- Sits in front of the fine filter in a floor robot's dirt bin, and keeps that filter tight on its seat behind.
- Filter: 88 mm wide, 48.2 mm high, upright. All the air to the fan passes through it.
- Two upright grooves, 88.2 mm apart at their bottoms, hold both pieces at the sides. Between the filter's face and the grooves' lips there are 3.1 mm at the bin's floor. The grooves' walls have a draft of 0.6 degrees, which opens this gap to 4.1 mm at the filter's top. The lips cover about 3 mm of each side.
- The bin's floor is below. Above, the lid's soft gasket covers the filter and ends at its face; the foam's top edge has 1.1 mm of room under the lid.
- Dust, hair and fluff arrive from the front.
- The owner slides it out upward with the filter.
- Quantity: 200,000 a year.

This piece is a spring and a coarse filter at once, so open-celled foam suits it. It covers the whole face, 88 x 48.2 mm, since a narrower strip would press just as well but let fluff reach the pleats.

The thickness sets the pressure. A sheet of 4.5 mm in a gap of 3.1 mm is squeezed by 31% under the lips at the floor, but in the 4.1 mm at the top by only 0.4 mm, or 9%. That is too little to take up the tolerance of a bought filter, which can well be 0.5 mm, so behind such a sheet the filter may sit loose at its top. This sheet is therefore 6 mm thick (FOAM_T). It is squeezed by 48% at the floor and by 1.9 mm, or 32%, at the top, where a filter 0.5 mm too thin still leaves 1.4 mm. A soft foam still lets fingers slide the sheet in. In the middle, where no lip covers it, the foam stays loose and open to the air.

A flat outline with 1 mm corners is cut from sheet on a steel-rule die. The tool is cheap and the sheet gives the thickness, so nothing is trimmed afterwards.

The model, in CadQuery:

```python
"""Filter foam, drawn lying flat about the middle of its front face: x is its width, y its height in the bin, and z runs back toward the filter."""

import cadquery as cq

FILTER = (88, 10, 48.2)
FOAM_T = 6  # the grooves squeeze it to 3.1 at the floor, and to 4.1 at the filter's top

foam = (
    cq.Workplane("XY")
    .rect(FILTER[0], FILTER[2])
    .extrude(FOAM_T)
    .edges("|Z")
    .fillet(1)
)

result = foam
```
